Two wheel arms of a robot vacuum each need a lid over their gears that also carries the outer end of the wheel's axle. One design must serve left and right.

Datum: motor axis at the back of the gear case, x to the axle, z outward.

- The case, of glass-filled nylon, ends at z = 6. Its rim is drawn tight round circles of radius 15 at the axle, 6 at the motor axis and 4.2 at (0, ±8.5), with lugs of radius 3.2 at (49.85, ±16.5). It has spigots 4.3 mm across and 1.3 high at (49.85, ±16.5), and takes 2.2 mm screws, 9.5 long, there and at (13.5, ±9.9).
- Hardened pins, 2 mm, stand at x = 9.5, 21 and 35.4 and end at z = 12.25. The case holds the middle one by only 1.15 mm.
- Gears reach z = 11, with radii of 8.9 at x = 21 and 12.7 at the axle, x = 51.85. Both are dished on the cover's side: 12.2 across down to z = 9 at x = 21, and 19 across down to z = 7.6 at the axle.
- Axle bush: 8 across, z = 7.8 to 11.8; up to 60 N at stall.
- The arm's slot ends at z = 13.6.
- Grease stays in, hair stays out. 100,000 a year.

Two mouldings never shrink quite alike, and here five pins and spigots cross the joint. If all sat in round holes they would bind or push the axle bush off line. So each ends in a slot with 0.2 mm of slip either way that points to the axle. The bush stays where it is and the rest can slide.

I use the case's own glass-filled nylon, injection moulded and parted at the joint. The outline is symmetrical about x, so one mould serves both sides.

The wall is 1.6 mm, which leaves 0.2 over the gears. The middle pin gets a boss that holds it for 3 mm, since the case barely does. Chamfered mouths guide the pins in as the cover goes on.

The bush seat is 7.92 mm, a press fit, and 60 N over 8 x 4 mm is only 1.9 MPa. It is closed outside, against hair. The screw heads are sunk 2.6 mm.

CAD program (build123d, mm):

```python
"""Gear cover."""

import math
from build123d import *

DRAFT = 0.6
CORNER, RIB_CORNER = 1, 0.6  # inside radii between walls and at the roots of ribs
SMALL_CLEAR = 2.5
WHEEL_STAGES = [(0.5, 12, 26), (0.5, 12, 34), (0.6, 11, 37), (0.7, 12, 35)]  # module, pinion, wheel
ARM_WALL, ARM_SPLIT, ARM_T, ARM_END_R = 1.6, 6, 12.8, 15
BUSH_D = 8
BUSH_SEAT = 7.92
BUSH_L = 4
BUSH_END = 11.8
GEAR_PIN_L = 11.8
PIN_FLOOR = 0.45
PIN_PLAY = 0.05
PIN_BOSS = 3.6
SPIGOT_D = 4.3
SPIGOT_L = 1.3
SLOT_SLIP = 0.2  # pins and spigots end in slots that point to the axle, so that unlike shrinkage of case and cover neither binds them nor shifts the bushes
LEFT, RIGHT = -1, 1
SIDES = (LEFT, RIGHT)


def sin(degrees):
    return math.sin(math.radians(degrees))


def cos(degrees):
    return math.cos(math.radians(degrees))


def polar(radius, degrees, about=(0, 0)):
    return about[0] + radius * cos(degrees), about[1] + radius * sin(degrees)


def both(points):
    """Each point on the left and on the right side."""
    return [(p[0], side * p[1], *p[2:]) for p in points for side in SIDES]


def centres(stages):
    """Distance of each gear's axis from the motor's."""
    return [sum(m * (a + b) / 2 for m, a, b in stages[:k]) for k in range(len(stages) + 1)]


ARM_AXES = centres(WHEEL_STAGES)
ARM_L = ARM_AXES[-1]
ARM_SCREWS, ARM_LUG_R = both([(ARM_L - 2, 16.5), (13.5, 9.9)]), 3.2
ARM_HEEL = 8.5
ARM_HEEL_R = 4.2
GEAR_PINS = [(x, 0) for x in ARM_AXES[1:4]]


def outline(*corners):
    """A polygon; a third number rounds that corner."""
    with BuildSketch() as sketch:
        Polygon(*[c[:2] for c in corners], align=None)
        for x, y, radius in (c for c in corners if len(c) > 2):
            fillet(sketch.vertices().sort_by_distance((x, y, 0))[0], radius)
    return sketch.face()


def disc(d, at=(0, 0)):
    with BuildSketch() as sketch:
        with Locations(at[:2]):
            Circle(d / 2)
    return sketch.face()


def discs(d, points):
    return [disc(d, p) for p in points]


def hull(*circles):
    """The outline drawn tight round circles (x, y, radius), given counter-clockwise."""
    pairs = list(zip(circles, circles[1:] + circles[:1]))
    normals = [math.degrees(math.atan2(b[1] - a[1], b[0] - a[0]) - math.acos((a[2] - b[2]) / math.dist(a[:2], b[:2]))) for a, b in pairs]
    with BuildSketch() as sketch:
        with BuildLine():
            for (a, b), n, after in zip(pairs, normals, normals[1:] + normals[:1]):
                Line(polar(a[2], n, a), polar(b[2], n, b))
                CenterArc(b[:2], b[2], n, (after - n) % 360)
        make_face()
    return sketch.face()


def slot(a, b, width):
    return hull((*a, width / 2), (*b, width / 2))


def prism(face, z0, z1, draft=DRAFT):
    """An extrusion from z0 to z1 that narrows by its draft on the way."""
    solid = Solid.extrude(Pos(0, 0, z0) * face, (0, 0, z1 - z0))
    sides = [f for f in solid.faces() if abs(f.normal_at().Z) < 0.5]
    return solid.draft(sides, Plane((0, 0, z0), z_dir=(0, 0, z1 - z0)), draft) if draft else solid


def turned(*profile, at=(0, 0)):
    """A profile (radius, z) revolved about the upright through at."""
    return Pos(*at[:2]) * Solid.revolve(outline(*profile).rotate(Axis.X, 90), 360, Axis.Z)


def rounded(solid, z, radius=CORNER):
    """The solid with its edges at the height z rounded."""
    return solid.fillet(radius, solid.edges().filter_by_position(Axis.Z, z - 0.001, z + 0.001))


def pad(faces, z0, z1, draft=DRAFT, mode=Mode.ADD):
    add([prism(f, z0, z1, draft) for f in (faces if isinstance(faces, list) else [faces])], mode=mode)


def pocket(faces, z0, z1, draft=DRAFT):
    pad(faces, z0, z1, draft, Mode.SUBTRACT)


def holes(d, points, z0, z1):
    """Pin holes, which need no draft."""
    pocket(discs(d, points), z0, z1, 0)


def cut(*solids):
    add(list(solids), mode=Mode.SUBTRACT)


def arm_outline(inset=0):
    return hull((0, -ARM_HEEL, ARM_HEEL_R - inset), (ARM_L, 0, ARM_END_R - inset), (0, ARM_HEEL, ARM_HEEL_R - inset), (0, 0, 6 - inset))


def arm_half(outer, inner):
    """Wall, rim and screw bosses of one half of the gear case, from the joint to its outer and inner face."""
    pad([arm_outline()] + discs(2 * ARM_LUG_R, ARM_SCREWS[:2]), *sorted((outer, ARM_SPLIT)))
    cut(rounded(prism(arm_outline(ARM_WALL - 0.1), ARM_SPLIT, inner).cut(*[prism(f, inner, ARM_SPLIT) for f in discs(6.2, ARM_SCREWS)]).solid(), inner, RIB_CORNER))


def pin_slot(pin, width):
    return slot((pin[0] - SLOT_SLIP, pin[1]), (pin[0] + SLOT_SLIP, pin[1]), width)


inner, boss = ARM_T - ARM_WALL, ARM_T - PIN_BOSS
with BuildPart() as cover:
    arm_half(ARM_T, inner)
    pad(disc(BUSH_D + 3.2, (ARM_L, 0)), ARM_T - 0.5, BUSH_END - BUSH_L)
    holes(BUSH_SEAT, [(ARM_L, 0)], BUSH_END - BUSH_L, BUSH_END)
    pad(disc(5, GEAR_PINS[1]), inner + 0.5, boss, 0)
    for pin, mouth in zip(GEAR_PINS, (inner, boss, inner)):
        pocket(pin_slot(pin, 2 + PIN_PLAY), mouth, PIN_FLOOR + GEAR_PIN_L + PIN_PLAY, 0)
        pocket(pin_slot(pin, 2.6 + PIN_PLAY), mouth, mouth + 0.3, 45)  # lead-in
    pocket([slot((x, y - SLOT_SLIP), (x, y + SLOT_SLIP), SPIGOT_D + PIN_PLAY) for x, y in ARM_SCREWS[:2]], ARM_SPLIT, ARM_SPLIT + SPIGOT_L + 0.2, 0)
    add(turned((3, ARM_T), (3.3, ARM_T + 0.3), (4.2, ARM_T + 0.3), (4.5, ARM_T), at=(ARM_L, 0)))  # bead round the axle's end
    holes(SMALL_CLEAR, ARM_SCREWS, ARM_SPLIT, ARM_T)
    holes(4.4, ARM_SCREWS, ARM_T - 2.6, ARM_T)

result = cover.part
```
